Behind the mast of an antenna positioner, two side plates stick out under the roll head. This part fills the end between them, ties them together and carries a tail plate. Coordinates: x back from the head's front face, z up from the roll axis.

- Side plates: 80 mm apart, each with one M5 screw at (160, -76). Their lower edge runs from (125, -116) to (180, -70), and the gap should be closed from below along it.
- The mast's rear face is at x = 125.
- Tail plate: rests at z = -68 from x = 153 backward, held from above by two M4 screws at x = 162, 16 mm either side of the middle. It brings under 1 kg.
- A belt pulley, 38 mm across, turns at x 130 to 150.2 about z = -66. It can be set 1.5 mm lower and must stay 2 mm clear.
- Painted, indoors. 30 a year.

The part needs a solid end for threads and a thin floor under the pulley, so it is one block of 6061, 80 mm wide, milled to a wedge profile.

The solid end runs from x = 153 to 180 and up to z = -68, where the tail plate rests. It holds an M5 thread 13 mm deep in each side and two M4 threads from above. From there a sloping floor follows the side plates' lower edge to the mast. The floor is 3.6 mm thick at its thinnest, which is plenty since it only closes the gap.

The profile is cut half from each side, so the cutter reaches 40 mm deep. The inner corner therefore has a 9 mm radius, which allows a stout cutter. That radius also sets the pulley's clearance: about 2.6 mm at nominal height and 2.2 mm with the motor at its lowest.

The part in build123d (millimetres):

```python
"""Bracket wedge."""

from build123d import *

UP = (0, 0, 1)
REAR = (1, 0, 0)
FAR = (0, 1, 0)
SIDES = (-1, 1)
SMA = 6.35  # 1/4-36 UNS, the thread of an SMA bulkhead
PITCH = {3: 0.5, 4: 0.7, 5: 0.8, 6: 1, SMA: 0.706, 8: 1.25, 10: 1.5, 12: 1.75, 16: 1.5, 24: 1.5}
MAST_W = 125
MAST_D = 80
HEAD_BOTTOM = -68
CHEEK_BOTTOM = -116
CHEEK_TIP = (180, -70)
CHEEK_ROW = -76
TAIL_X = 153


def spot(point, way=UP, x=None):
    return Plane(origin=point, z_dir=way, x_dir=x or (FAR if abs(way[0]) == 1 else REAR)).location


def grid(at, along, across):
    return [at * Pos(x, y) for x in sorted({-along / 2, along / 2}) for y in sorted({-across / 2, across / 2})]


def raised(spots, by):
    return [at * Pos(0, 0, by) for at in spots]


def both_sides(points, width, sides=SIDES):
    return [spot((x, side * width / 2, z), (0, side, 0)) for side in sides for x, z in points]


CHEEK_TO_WEDGE = [(160, CHEEK_ROW)]
TAIL_BOLTS = grid(Pos(162, 0, HEAD_BOTTOM), 0, 32)
HANGING = (Align.CENTER, Align.CENTER, Align.MAX)


def drilled(spots, d, depth, above=0):
    with Locations(*raised(spots, above)):
        Cylinder(d / 2, depth + above, align=HANGING, mode=Mode.SUBTRACT)


def tapped(spots, m, depth, above=0):
    """A blind thread; its core hole goes three pitches further."""
    drilled(spots, m, depth, above)
    drilled(spots, m - PITCH[m], depth + 3 * PITCH[m])


with BuildPart() as wedge:
    with BuildSketch(Plane.XZ) as outline:
        Polygon((MAST_W, CHEEK_BOTTOM), CHEEK_TIP, (CHEEK_TIP[0], HEAD_BOTTOM), (TAIL_X, HEAD_BOTTOM), (TAIL_X, CHEEK_BOTTOM + 28), (MAST_W, CHEEK_BOTTOM + 6), align=None)
        fillet(outline.vertices().group_by(Axis.X)[1].sort_by(Axis.Y)[0], 9)
    extrude(amount=MAST_D / 2, both=True)
    tapped(both_sides(CHEEK_TO_WEDGE, MAST_D), 5, 13)
    tapped(TAIL_BOLTS, 4, 10)

result = wedge.part
```
